- Lifts one corner of a 135 g toy quadcopter, turning clockwise seen from above: 0.33 N at 5,200 rpm in hover, on 3.6 mN m, and 0.53 N at full throttle.
- Two per craft, 400,000 a year.
- Shaft: 2.0 mm, with a flat 0.7 mm from its axis. The flat starts at a shoulder, the datum, and the shaft ends 4.2 mm above. A 1.3 mm hole crosses it square to the flat, 2.6 mm up, for a 1.2 x 5 mm screw with a 2.3 mm head.
- Below: a loose tube round the shaft, 6.7 mm outside and 5.2 inside, ends 1.9 mm under the shoulder and needs centring.
- Above: a snap-on cap, 9.3 mm across, seats 0.9 mm over the shoulder; its inner bead is 7.27 mm across.
- Neighbouring rotor axes are 140 mm away; a guard's inner face is 72 mm from the axis.
- It will hit furniture, and users replace it with a screwdriver.

Hover power falls as the disc grows, so I use the room: 127 mm across, which leaves 13 mm to an equal neighbour and over 8 to the guard. PP survives knocks that would snap a stiffer plastic.

The blade is broadest at 36 mm radius, with a chord of 20 mm in plan. Its angle drops from 30° at the root to 10° at the tip, because the tip moves faster through the air. Thickness goes from 1.8 to 0.75 mm, so the strength is at the root and the tip stays light.

The bore turns from round to D-shaped at the shoulder. The flat drives the propeller, and the step sets its height, so the cross holes line up and one screw pins it. A ring groove underneath takes the tube. On top, a collar has one flat for the screw's head and another opposite, with two barbs between them for the cap. Two slides form the cross holes in the mould, so nothing is drilled later.

CAD program (FreeCAD, mm):

```python
"""Propeller CW. z = 0 lies 4.5 mm under the shaft's shoulder; FLAT_Z and HUB_Z give the shoulder and this zero as heights in the craft."""

import math
import FreeCAD as App
import Part
from FreeCAD import Vector

RIB_DRAFT = 0.6
FLAT_Z, FLAT_Y = 99.5, 0.7  # the propeller's seat: its shoulder, and the flat from the axis
SLEEVE_TAPER = 2.5
SPIGOT_D = 4.6
SPIGOT_H = 2.6
HUB_Z = 95
HUB_D = 9.4
HUB_H = 5.4
HUB_WAIST = 3.1
HUB_RIM = 0.9
HUB_BORE = 2.05
COLLAR_D = 7.1
COLLAR_H = 3.6
COLLAR_FLAT = 3.2
COLLAR_BARB = 0.3
BEAD_H = 1.15
CROSS_PILOT = 1.0
CROSS_CLEAR = 1.3
CROSS_Y, CROSS_Z = 1.9, HUB_H + 1.7  # the cross screw: seat of its head, and height of its axis
BLADE = [(3, 5.2, 0, 3.0, 30, 1.8), (7, 6.2, 0.1, 3.1, 29, 1.6), (12, 8.8, 1.0, 3.4, 26, 1.2), (19, 14.6, 1.0, 3.8, 22, 1.0),
         (27, 18.4, 0.8, 4.2, 18, 0.85), (36, 20, 0.7, 4.6, 15, 0.8), (45, 19, 0.5, 4.9, 13, 0.75), (54, 16, 0.2, 5.2, 11, 0.75),
         (60, 13, 0, 5.4, 10, 0.75), (62.2, 11.2, 0, 5.5, 10, 0.75), (63.2, 9.4, 0, 5.5, 10, 0.75)]
CAMBER, LAND = 0.045, 0.6
ORIGIN, AXIS_Z = Vector(0, 0, 0), Vector(0, 0, 1)


def tan(degrees):
    return math.tan(math.radians(degrees))


def cos(degrees):
    return math.cos(math.radians(degrees))


def post(x, y, root, tip, d, draft=RIB_DRAFT):
    """An upright boss, or the pin that cores a hole: d across at its tip, wider toward its root."""
    base, way, h = Vector(x, y, root), Vector(0, 0, 1 if tip > root else -1), abs(tip - root)
    if draft:
        return Part.makeCone(d / 2 + h * tan(draft), d / 2, h, base, way)
    return Part.makeCylinder(d / 2, h, base, way)


def lead_in(z, way, d, size=0.3):
    """The chamfer at the mouth of a bore that runs from z toward way."""
    return Part.makeCone(d / 2 + size, d / 2 - 0.05, size + 0.05, Vector(0, 0, z), Vector(0, 0, way))


def slab(x0, x1, y0, y1, z0, z1):
    return Part.makeBox(abs(x1 - x0), abs(y1 - y0), abs(z1 - z0), Vector(min(x0, x1), min(y0, y1), min(z0, z1)))


SIDES = (1, -1)


def cross_hole(z, d):
    return Part.makeCylinder(d / 2, COLLAR_D + 1, Vector(0, -COLLAR_D / 2 - 0.5, z), Vector(0, 1, 0))


def blade_line(row, sense, share):
    """A point of the blade's camber line; share runs from -1 at the trailing to 1 at the leading edge."""
    r, chord, lead, z, pitch, _ = row
    return Vector(r, sense * (lead + share * chord / 2), z + share * chord / 2 * tan(pitch) + CAMBER * chord * (1 - share**2))


def blade_section(row, sense):
    def half(share):
        return Vector(0, 0, (LAND + (row[5] - LAND) * (1 - share**2)) / 2 / cos(row[4]))

    upper, lower = [[blade_line(row, sense, share) + half(share) * way for share in (-1, 0, 1)] for way in SIDES]
    return Part.Wire([
        Part.Arc(*upper).toShape(),
        Part.makeLine(upper[2], lower[2]),
        Part.Arc(*lower[::-1]).toShape(),
        Part.makeLine(lower[0], upper[0]),
    ])


def bore_room(z0, z1):
    """The propeller's bore, with the flat that stops on the shaft's shoulder."""
    return post(0, 0, z0, z1, HUB_BORE, 0).cut(slab(-2, 2, FLAT_Y + 0.03, 2, FLAT_Z - HUB_Z, z1))


def turned(points):
    """The solid that a profile of (radius, z) points sweeps around the z axis."""
    points = [Vector(x, 0, z) for x, z in points]
    return Part.Face(Part.makePolygon(points + points[:1])).revolve(ORIGIN, AXIS_Z, 360)


sense = -1

r, top = HUB_D / 2, HUB_H + COLLAR_H
# the hub draws in toward the sleeve
hub = turned([(0, HUB_RIM), (r - 0.5, HUB_RIM), (r - 0.1, HUB_RIM + 0.9), (r, HUB_WAIST), (r - 0.03, HUB_H), (0, HUB_H)])
blade = Part.makeLoft([blade_section(row, sense) for row in BLADE], True, False, False, 8)

# collar: one flat seats the screw's head, both let the cap go oval over the two barbs
collar = post(0, 0, HUB_H, top, COLLAR_D, 0)
collar = collar.makeChamfer(0.5, [e for e in collar.Edges if e.CenterOfMass.z > top - 0.01])
collar = collar.common(slab(-5, 5, -COLLAR_FLAT, CROSS_Y, HUB_H, top))
r, tip = COLLAR_D / 2, COLLAR_D / 2 + COLLAR_BARB
barb = [(r - 0.3, BEAD_H + 0.1), (tip, BEAD_H + 0.1), (tip, BEAD_H + 0.6), (r - 0.3, BEAD_H + 2.2)]
barb = turned([(x, HUB_H + z) for x, z in barb]).common(slab(-5, 5, -1.2, 1.2, 0, top))

prop = hub.multiFuse([blade, blade.rotated(ORIGIN, AXIS_Z, 180)]).removeSplitter()
prop = prop.fuse(collar).removeSplitter()
prop = prop.fuse(barb).removeSplitter()

# bore with its flat, ring groove for the sleeve, and the cross hole
bore = bore_room(0, top).fuse(lead_in(HUB_RIM, 1, HUB_BORE, 0.4))
groove = post(0, 0, 0, SPIGOT_H, HUB_D - 2.4, 0.6).cut(post(0, 0, SPIGOT_H, 0, SPIGOT_D, SLEEVE_TAPER))
cross = cross_hole(CROSS_Z, CROSS_PILOT).fuse(cross_hole(CROSS_Z, CROSS_CLEAR).common(slab(-2, 2, 0, 5, 0, top)))

result = prop.cut(groove).cut(bore).cut(cross).removeSplitter()
Part.show(result)
```
